This is the lower of two frame plates in a six-rotor spraying drone; the other lies 38 mm above it. Origin at the centre, x forward.

- Arms at 30, 90, 150, 210, 270 and 330 degrees. Each is held by M4 bolts 98 and 136 mm out, 21 mm to each side, and located by 5 mm pegs on the arm's line at 98 and 136. The clamps are 53 wide.
- Legs at (±60, ±123.5), each with M3 screws from below at ±17.5 in x and ±10 in y.
- Circuit board on M3 posts 58 mm out at 60, 120, 240 and 300 degrees.
- Spacer posts, M3 screws from below, 100 mm out at 0, 60, 120 degrees and so on.
- Battery leads rise through a 30 mm grommet at (125, 0).

Each arm brings up to 54 N m of upward bending. The shell round it leaves 298 mm across flats and 323 across corners. Damp, with some spray. 1,000 a year.

Bending from an arm goes into the two plates as a pull in this one and a push in the other. With 40 mm between their middles that is 54 / 0.04 = 1.35 kN. A flat sheet carries this well, so I laser-cut the plate from 2 mm 6061-T6, drill the nut holes to size and anodise it.

The outline is a hexagon 288 mm across flats with 36 mm corners, which clears the shell. Beside the 24 mm wide window at each arm, the clamp's width leaves 29 x 2 = 58 mm², so the pull makes about 23 MPa there.

Nobody can hold a nut once the frame and shell are closed. The M4 and leg holes are therefore sized for self-clinching nuts, 5.4 and 4.2 mm, and the board's posts press into 4.2 mm holes too. Peg holes are 5.2 mm, so the pegs fix each arm's direction while the bolts only clamp. The middle is open, with six slots round it, to save weight. The pull must spread round these slots, which needs a load test. The leads pass a 34 mm opening at the nose, and the tail has a matching one.

The model, in CadQuery:

```python
"""Bottom plate."""

import math
import cadquery as cq

ARM_Z = 315
ARMS = range(30, 360, 60)
M3_CLEAR = 3.4
LEAD_X = 125
LEAD_HOLE = 30
PLATE_T = 2
PLATE_GAP = 38
PLATE_FLAT = 144
PLATE_ROUND = 36
WINDOW_AT, WINDOW = 117, (26, 24)
POST_R = 100
CLAMP_BOLT_X = (98, 136)
CLAMP_BOLT_Y = 21
KEY_HOLE = 5.2
BOARD_POST_R = 58
BOARD_POSTS = (60, 120, 240, 300)
PLATE_TOP = PLATE_GAP / 2 + PLATE_T
SKID_Y = 255
SKID_Z = 12
STRUT_X = 60
SPLAY = 25
SEAT_SCREWS = (17.5, 10)
SIN, COS = math.sin(math.radians(SPLAY)), math.cos(math.radians(SPLAY))
STRUT_TOP = (ARM_Z - PLATE_TOP - SKID_Z) / COS
SEAT_Y = SKID_Y - STRUT_TOP * SIN


def polar(r, degrees):
    return r * math.cos(math.radians(degrees)), r * math.sin(math.radians(degrees))


def four(x, y):
    return [(i * x, j * y) for i in (-1, 1) for j in (-1, 1)]


def at_arms(points):
    """The points, given along an arm on +x, repeated at every arm."""
    return [polar(math.hypot(x, y), a + math.degrees(math.atan2(y, x))) for a in ARMS for x, y in points]


def cut_windows(plate, r, length, width, radius):
    """Cut a rounded window through the plate at each arm."""
    window = cq.Workplane("XY").box(length, width, PLATE_T, centered=(True, True, False)).edges("|Z").fillet(radius)
    for a in ARMS:
        plate = plate.cut(window.translate((r, 0, 0)).rotate((0, 0, 0), (0, 0, 1), a))
    return plate


CLAMP_BOLTS = [(x, s * CLAMP_BOLT_Y) for x in CLAMP_BOLT_X for s in (-1, 1)]
SEAT_HOLES = [(x + dx, y + dy) for x, y in four(STRUT_X, SEAT_Y) for dx, dy in four(*SEAT_SCREWS)]
CLINCH = {3: (4.2, 6.3, 1.5), 4: (5.4, 7.9, 2)}  # a self-clinching nut's hole, body and height
CLINCH_HOLE = CLINCH[3][0]


def frame_plate(bolt_hole):
    """What both frame plates share: a window, four bolts and two peg holes at each arm, and six posts."""
    plate = (
        cq.Workplane("XY")
        .polygon(6, 2 * PLATE_FLAT / math.cos(math.radians(30)))
        .extrude(PLATE_T)
        .edges("|Z")
        .fillet(PLATE_ROUND)
    )
    plate = cut_windows(plate, WINDOW_AT, *WINDOW, 5)
    holes = (
        cq.Workplane("XY")
        .pushPoints(at_arms(CLAMP_BOLTS))
        .circle(bolt_hole / 2)
        .extrude(PLATE_T)
    )
    pegs = (
        cq.Workplane("XY")
        .pushPoints(at_arms([(x, 0) for x in CLAMP_BOLT_X]))
        .circle(KEY_HOLE / 2)
        .extrude(PLATE_T)
    )
    posts = cq.Workplane("XY").polarArray(POST_R, 0, 360, 6).circle(M3_CLEAR / 2).extrude(PLATE_T)
    return plate.cut(holes).cut(pegs).cut(posts)


plate = cut_windows(frame_plate(CLINCH[4][0]), 72, 24, 44, 8)
centre = cq.Workplane("XY").circle(BOARD_POST_R - 12).extrude(PLATE_T)
leads = (
    cq.Workplane("XY")
    .pushPoints([(LEAD_X, 0), (-LEAD_X, 0)])
    .circle(LEAD_HOLE / 2 + 2)
    .extrude(PLATE_T)
)
clinch_holes = (
    cq.Workplane("XY")
    .pushPoints(SEAT_HOLES + [polar(BOARD_POST_R, a) for a in BOARD_POSTS])
    .circle(CLINCH_HOLE / 2)
    .extrude(PLATE_T)
)

result = plate.cut(centre).cut(leads).cut(clinch_holes)
```
